Operators look through this door into a welding cell and open it to clear a fault. Its opening is 496 mm wide and 1195 mm high, between aluminium profiles. From the hinge side of the opening and from mid-height, the hinges' M5 screws stand 23 mm in, at 26 mm above and below the heights of -372.5 and +362.5 mm. An aluminium handle strip and a stiffener, 1.3 kg together, clamp the free edge from both sides with M4 screws 482 mm in, at ±110, ±330 and ±550 mm. The hall runs from 10 to 40 °C, and assembly is done at about 20 °C. Make 60 a year.

The door must be clear, light and cheap, and the aluminium at its free edge already gives it stiffness. A flat sheet of 5 mm cast acrylic, tinted blue, is enough. The laser cuts outline and holes in one pass and leaves a clean edge.

At 492 x 1191 mm it has a 2 mm gap all round and weighs 3.5 kg. With the strips on its free edge, the two hinges, 735 mm apart, see a sideways pull of about 20 N each.

Acrylic grows about 47 millionths per kelvin more than aluminium. At the outermost M4 screw, 550 mm from the middle, 20 K makes 0.5 mm. The six holes there are 5.5 mm, which leaves 0.75 mm round each screw, so the sheet can creep between the strips and doesn't crack at a hole.

The hinges' outermost screws stand 787 mm apart on an aluminium post, where 20 K makes 0.74 mm. Holes of 5.5 mm would leave 0.25 mm round an M5 screw, 0.5 mm for the two, so the sheet could bind and crack there. All four hinge holes are therefore 6 mm, which gives 1 mm for the two.

The part in CadQuery (millimetres):

```python
"""Guard door. Its origin is the middle of the sheet's back face, 248 mm from the opening's hinge side; x points to the free edge, and y up."""

import cadquery as cq

HINGE_HOLE_D = 6  # for M5, with room for the acrylic to grow
FRAME_TOP = 778
PAD_T = 12
DECK_T = 15
DECK_Z = FRAME_TOP + PAD_T + DECK_T
P = 45
GUARD_TOP = 2090
Z_SILL = DECK_Z + P / 2
Z_ROOF = GUARD_TOP - P / 2
X_LEFT = P / 2
X_DOOR = 563.5
PANE_T = 5
PANE_GAP = 2
HINGE_ZS = (1075, 1810)
HINGE_SCREWS = (-26, 26)
HINGE_LEAF_X = 68
GUARD_DOOR = (X_DOOR - X_LEFT - P - 2 * PANE_GAP, Z_ROOF - Z_SILL - P - 2 * PANE_GAP)
DOOR_Z = (Z_SILL + Z_ROOF) / 2
STILE_INSET = 12
STILE_SCREW_ZS = range(-550, 551, 220)


def plate(size, t, holes=(), radius=2):
    """A flat piece on z = 0; holes are (points, diameter)."""
    part = cq.Workplane("XY").box(*size, t, centered=(True, True, False)).edges("|Z").fillet(radius)
    for points, d in holes:
        part = part.faces(">Z").workplane(origin=(0, 0, 0)).pushPoints(points).hole(d)
    return part


x = HINGE_LEAF_X - P - PANE_GAP - GUARD_DOOR[0] / 2

result = plate(
    GUARD_DOOR,
    PANE_T,
    [
        ([(x, z + s - DOOR_Z) for z in HINGE_ZS for s in HINGE_SCREWS], HINGE_HOLE_D),
        ([(GUARD_DOOR[0] / 2 - STILE_INSET, z) for z in STILE_SCREW_ZS], 5.5),
    ],
)
```
